A circuit board hangs parts down under a boat's deck, and this cover keeps bilge splashes off its electronics while the plugs stay reachable. The board is 88 mm wide and 1.6 mm thick; measured from its forward edge and lower face, the cover's two screw bosses, for 2.9 mm screws, are 26 mm aft, 52.5 mm either side of the middle and 3 mm up. A radio module hangs 6.2 mm down and sends a 1.1 mm aerial lead out to port 11 mm aft, and the plug sockets begin 52 mm aft; 20,000 a year.

Splashes come from below, so a tray hung under the board is enough, and it needn't be sealed. It is a plain ABS moulding with 1.6 mm walls, drawn from its open rim.

It is 50 mm long and 94 mm wide. It starts 3 mm ahead of the board and ends 47 mm aft of the edge, which leaves 5 mm before the first socket, so plugs can be pulled with the cover on. The board passes out through a wide cut in the aft wall that begins 1.6 mm below it, just enough for flat parts and tracks.

The floor is 12.4 mm under the board, twice the radio's depth. A 3 mm slot in the port wall lets the aerial lead out without threading it.

Two ears at the rim take the screws outside the walls, so no screw hole opens into the box. The lower edges are rounded 1.5 mm, and the sides taper 1.5 degrees.

The model, in CadQuery:

```python
"""Board cover. A splash box under the electronics; the board's sockets stay outside, astern of it.

x runs aft from the cover's middle, y to starboard, z up from the underside of its floor.
The board's forward edge is at x = -22 and its lower face at z = 14.
BOARD_X, BOARD_Z, COVER_X and COVER_Z are places in the boat; BOARD_Z is the board's upper face.
"""

from math import radians, tan
import cadquery as cq

SIDES = (-1, 1)  # port, starboard
CLEAR = 3.3
BOARD_X = 141
BOARD_Z = 132
BOARD_W = 88
BOARD_T = 1.6
RADIO_AT = (-28, 6)
RADIO_IPX = (1.8, 23.5, 5.2)
COVER_X, COVER_Z, COVER_L, COVER_W, COVER_H, COVER_T, COVER_EAR = 126, 116.4, 50, 94, 17, 1.6, (4, 52.5)


def oblong(length, width, radius):
    return cq.Sketch().rect(length, width).vertices().fillet(radius).reset()


def drafted(length, width, radius, z0, z1, draft, x=0.0, y=0.0):
    """A block with round corners that has its sizes at z0 and narrows towards z1."""
    less = abs(z1 - z0) * tan(radians(draft))
    start = oblong(length, width, radius)
    end = oblong(length - 2 * less, width - 2 * less, max(radius - less, 0.3))
    return (
        cq.Workplane("XY", origin=(x, y, z0))
        .placeSketch(start, end.moved(cq.Location(cq.Vector(0, 0, z1 - z0))))
        .loft(ruled=True)
    )


def cover_room():
    room = drafted(COVER_L - 2 * COVER_T, COVER_W - 2 * COVER_T, 1.4, COVER_H, COVER_T, 1.5)
    room = room.union(drafted(10, BOARD_W + 1, 0.5, BOARD_Z - BOARD_T - COVER_Z - 1.6, COVER_H, -3, COVER_L / 2))  # way for the board and its flat parts
    room = room.union(drafted(3, 8, 0.5, 6, COVER_H, -4, BOARD_X + RADIO_AT[0] + RADIO_IPX[0] - COVER_X, -COVER_W / 2))  # way for the antenna lead
    return room


ears = (
    cq.Workplane("XY", origin=(COVER_EAR[0], 0, COVER_H - COVER_T))
    .rect(11, 2 * COVER_EAR[1] + 10)
    .extrude(COVER_T)
    .edges("|Z")
    .fillet(4)
)
bores = (
    cq.Workplane("XY")
    .pushPoints([(COVER_EAR[0], k * COVER_EAR[1]) for k in SIDES])
    .circle(CLEAR / 2)
    .extrude(COVER_H)
)

cover = (
    drafted(COVER_L, COVER_W, 3, COVER_H, 0, 1.5)
    .faces("<Z")
    .edges()
    .fillet(1.5)
    .union(ears)
    .cut(cover_room())
    .cut(bores)
)

result = cover
```
